This plate tops the first section of a robot's floor track and locates everything the carriage runs on. 200 a year.

Datum: track centreline (x) and the robot's zero (y), in mm. The beam below is 200 wide. The end cover stands at y −800, the joint to the next section at 1,160. Bellows frames slide along the plate's edges, with guides at x ±141.

- Rails at x ±68: M8 every 80 from y −250; 6 mm locating pins at x ±51, y −270, 280, 830.
- Rack: M8 at x 114, every 125 from y 348.3; 6 mm pins at x 100, y 316.3 and 801.3.
- End stop, x 0: M8 at y −66, −36, −6; 10 mm pins at −51, −21.
- Zero pin, 8 mm: x −115, y 400.

The rack takes 7.5 kN, the stop 18 kN. Rails need one flat face after the section is joined.

Rails are only as straight as the face under them, and welding bows the section. So the plate goes on with stock: S235 flat, 300 mm wide and 25 mm thick, sawn to length. After welding its top is milled, and its edges are milled to 280 mm, since a rolled flat's width strays by more than the bellows guides allow. Rails and rack run on across the joint, so the track's three sections are then shimmed into line at their flanges and screwed together, and only then ground to 21.5 mm and drilled as one. The clamping holes alone are drilled before.

- **Outline.** 280 mm wide, which leaves the bellows guides 1 mm each side. It runs from −790 to 1,159.5 mm, so it stays 0.5 mm short of the joint and the flanges meet first.
- **Threads.** The rails' M8 holes are blind. With their drill points they reach 17.7 mm and leave 3.8 mm below. The rack's holes lie outside the 200 mm beam, so they are tapped right through.
- **Pins.** Rails and rack are pushed against rows of pins before their screws are tightened. The stop's two 10 mm pins take its blow in shear: 18,000 / 157 mm² = 115 MPa.
- **Clamping.** Four plain 9 mm holes near the edges, at y −200 and 540, take tie rods that hold the section down for milling. Their nuts stand on the face, so at the end the rods come out one at a time, and the spot under each nut is milled while the other three hold.

CAD program (FreeCAD, mm):

```python
"""Bed plate."""

import math
import FreeCAD as App
import Part
from FreeCAD import Vector

REAMING, REAMER_ROOM = 0.2, 0.5  # a reamed hole is drilled so much smaller and deeper
PITCH = {3: 0.5, 4: 0.7, 5: 0.8, 6: 1, 8: 1.25, 10: 1.5, 12: 1.75, 16: 2}
CLEARANCE = {3: 3.4, 4: 4.5, 5: 5.5, 6: 6.6, 8: 9, 10: 11, 12: 13.5, 16: 18}


class Drill:
    """A hole that goes down from a point; thread and reamed: how deep it is tapped or reamed."""

    def __init__(self, place, d, depth, thread=0, pitch=0, reamed=0):
        self.place = place
        self.d = d
        self.depth = depth
        self.thread = thread
        self.pitch = pitch
        self.reamed = reamed

    @property
    def drill(self):
        return round(self.d - self.pitch + 0.01, 1) if self.thread else self.d - REAMING if self.reamed else self.d

    def cutter(self):
        full = self.thread or self.reamed
        sized = [(self.d, -full), (self.drill, -full)] if full else []
        point = self.drill / 2 * math.tan(math.radians(20))
        profile = [(0, 0), (self.d, 0), *sized, (self.drill, -self.depth), (0, -self.depth - point), (0, 0)]
        face = Part.Face(Part.makePolygon([Vector(d / 2, 0, z) for d, z in profile]))
        return face.revolve(Vector(0, 0, 0), Vector(0, 0, 1), 360).translated(self.place)


def tapped_hole(place, d, thread):
    pitch = PITCH[d]
    return Drill(place, d, thread + 2 * pitch, thread, pitch)


def reamed_hole(place, d, depth):
    return Drill(place, d, depth + REAMER_ROOM, reamed=depth)


def tapped(d, length, grip, spots, through=0):
    """The holes for a set of like screws, whose heads bear at grip above the face that they go into."""
    return [tapped_hole(p, d, math.ceil((through or length - grip) + 2 * PITCH[d])) for p in spots]


def seats(d, length, grip, spots):
    """The holes for a set of like ISO 2338 pins, m6 in H7. They are driven in until grip is left standing."""
    return [reamed_hole(p, d, length - grip) for p in spots]


ABSORBER_REACH = 56
BED_FROM, BED_TO = -800, 5100
TRAVEL = (0, 3800)
SLEEPER_T = 18
BEAM_H = 300
BED_W = 280
BED_STOCK, BED_T = 25, 21.5  # as it is welded on, and after milling and grinding, which take out the weldment's bow and twist
BED_Z = SLEEPER_T + BEAM_H + BED_T
BED_PLATES = ("Bed plate", "Middle bed plate", "Far bed plate")
SPLICE_T = 20
MODULE_PITCH = (BED_TO - BED_FROM + 2 * SPLICE_T) // len(BED_PLATES)
BEAM_L, BEAM_STARTS = MODULE_PITCH - 2 * SPLICE_T, range(BED_FROM, BED_TO, MODULE_PITCH)
RAIL_X, RAIL_FROM, RAIL_L, RAIL_PITCH = 68, -290, 2240, 80  # profile rail, size 30, two lengths a side
BED_PLATE_ENDS = [(max(start - SPLICE_T + 0.5, BED_FROM + 10), min(start + BEAM_L + SPLICE_T - 0.5, BED_TO - 10)) for start in BEAM_STARTS]
RAILS = [(x, start) for x in (-RAIL_X, RAIL_X) for start in (RAIL_FROM, RAIL_FROM + RAIL_L)]
RAIL_SCREWS = [Vector(x, start + y, BED_Z) for x, start in RAILS for y in range(RAIL_PITCH // 2, RAIL_L, RAIL_PITCH)]
RAIL_W = 28
RAIL_PINS = [Vector(x - math.copysign(RAIL_W / 2 + 3, x), start + y, BED_Z) for x, start in RAILS for y in range(20, RAIL_L, 550)]
TRACK_ZERO = (-115, 400)  # at the track's zero an 8 mm pin drops through the carriage into the bed
DRIVE = Vector(160, 400, 0)
RACK_MODULE, TRACK_TEETH, RACK_TEETH, RACK_H = 3, 20, 210, 30
RACK_PITCH = math.pi * RACK_MODULE
RACK_SEAT = Vector(DRIVE.x - RACK_MODULE * TRACK_TEETH / 2, DRIVE.y - 11 * RACK_PITCH, BED_Z)
RACK_SCREWS = [RACK_SEAT + Vector(-16, k * RACK_TEETH * RACK_PITCH + y, 0) for k in range(2) for y in range(52, 1950, 125)]
RACK_PINS = [RACK_SEAT + Vector(RACK_MODULE - RACK_H - 3, k * RACK_TEETH * RACK_PITCH + y, 0) for k in range(2) for y in range(20, 1980, 485)]
TRACK_DOG_Y = 100
DOG_L = 80
DOG_H = 34
TRACK_STOPS = [Vector(0, TRACK_DOG_Y + end + side * (DOG_L + ABSORBER_REACH), BED_Z) for end, side in zip(TRAVEL, (-1, 1))]
TRACK_STOP_SCREWS = [seat + Vector(0, v, 0) for seat in TRACK_STOPS for v in (-30, 0, 30)]
TRACK_STOP_DOWELS = [seat + Vector(0, v, 0) for seat in TRACK_STOPS for v in (-15, 15)]
BED_HOLES = tapped(8, 35, 21, RACK_SCREWS, through=BED_T + 1) + tapped(8, 25, 14, RAIL_SCREWS) + tapped(8, 35, DOG_H - 9, TRACK_STOP_SCREWS)
BED_HOLES += seats(6, 16, 5, RAIL_PINS + RACK_PINS) + seats(10, 24, 12, TRACK_STOP_DOWELS)
BED_HOLES += [reamed_hole(Vector(*TRACK_ZERO, BED_Z), 8, 12)]
BED_TIES = [[Vector(x, start + y, BED_Z) for x in (-128, 128) for y in (600, BEAM_L - 600)] for start in BEAM_STARTS]  # tie rods hold a module down while it is milled


def bed_holes(module):
    start, end = BED_PLATE_ENDS[module]
    return [hole for hole in BED_HOLES if start < hole.place.y < end]


def tie_holes(module):
    return [Drill(place + Vector(0, 0, BED_STOCK - BED_T), CLEARANCE[8], BED_STOCK + 1) for place in BED_TIES[module]]


module = 0

start, end = BED_PLATE_ENDS[module]
plate = Part.makeBox(BED_W, end - start, BED_T, Vector(-BED_W / 2, start, BED_Z - BED_T))
plate = plate.cut([hole.cutter() for hole in tie_holes(module) + bed_holes(module)])

result = plate
Part.show(result)
```
